- Gives a small webcam's plastic foot a durable tripod socket.
- Datum: the socket's outer face, which lies 0.3 mm below the surface of a 1 mm rubber pad. The pad's hole is 9.4 mm across.
- Mates with a 1/4-20 UNC tripod screw (ISO 1222) that stands 5 mm above its platform; it must not bottom.
- Held in the moulded foot, which is 14 mm deep at this point and hollow behind.
- Takes the pull and twist of a screw tightened hard by hand, many times over.
- Needed: 200,000 a year.

A thread in plastic would wear with repeated use, so the socket is free-cutting brass, C360, turned from bar in one chucking.

- Outside, 9 mm fits the pad's hole. The 12 mm length fits the foot.
- Full thread reaches 5.5 mm, past the 5 mm screw. The tap runs on to 7.5 mm and the 5.1 mm drill to 9.5 mm, which leaves room for the tap's lead and chips.
- The drill's point ends 1 mm short of the back, so the socket is closed and no plastic can enter it from behind during moulding.
- A groove 1.5 mm wide and 0.7 mm deep takes the pull. It starts 6.5 mm down, behind the full thread, where the wall can be thin.
- The cylinder is left plain for a rolled knurl, which takes the twist.
- A 7.6 mm countersunk mouth guides the screw in.

The part in FreeCAD (millimetres):

```python
"""Insert."""

from math import radians, tan
import FreeCAD as App
import Part
from FreeCAD import Vector

INSERT_D = 9
MOUTH_D = 7.6
TRIPOD_D = 6.35
INSERT_L = 12
TAP_DRILL = 5.1
DRILL_DEPTH = 9.5
TRIPOD_DEPTH, TAP_LEAD = 5.5, 2  # full thread, and the bottoming tap's lead beyond it
GROOVE_AT, GROOVE_W, GROOVE_DEEP = 6.5, 1.5, 0.7
TAP_DEPTH = TRIPOD_DEPTH + TAP_LEAD


def turned(*points):
    """A solid of revolution about z from (radius, z) corners."""
    corners = [Vector(x, 0, z) for x, z in points]
    profile = Part.Face(Part.makePolygon(corners + corners[:1]))
    return profile.revolve(Vector(0, 0, 0), Vector(0, 0, 1), 360)


def insert_blank():
    """The insert before drilling; the plastic keys into its groove and knurl."""
    r = INSERT_D / 2
    return turned((0, 0), (r, 0), (r, -GROOVE_AT), (r - GROOVE_DEEP, -GROOVE_AT), (r - GROOVE_DEEP, -GROOVE_AT - GROOVE_W),
                  (r, -GROOVE_AT - GROOVE_W), (r, -INSERT_L), (0, -INSERT_L))


r, drill = TRIPOD_D / 2, TAP_DRILL / 2
result = insert_blank().cut(
    turned((0, 0), (MOUTH_D / 2, 0), (r, r - MOUTH_D / 2), (r, -TAP_DEPTH), (drill, -TAP_DEPTH), (drill, -DRILL_DEPTH),
           (0, -DRILL_DEPTH - drill / tan(radians(59))))
)
Part.show(result)
```
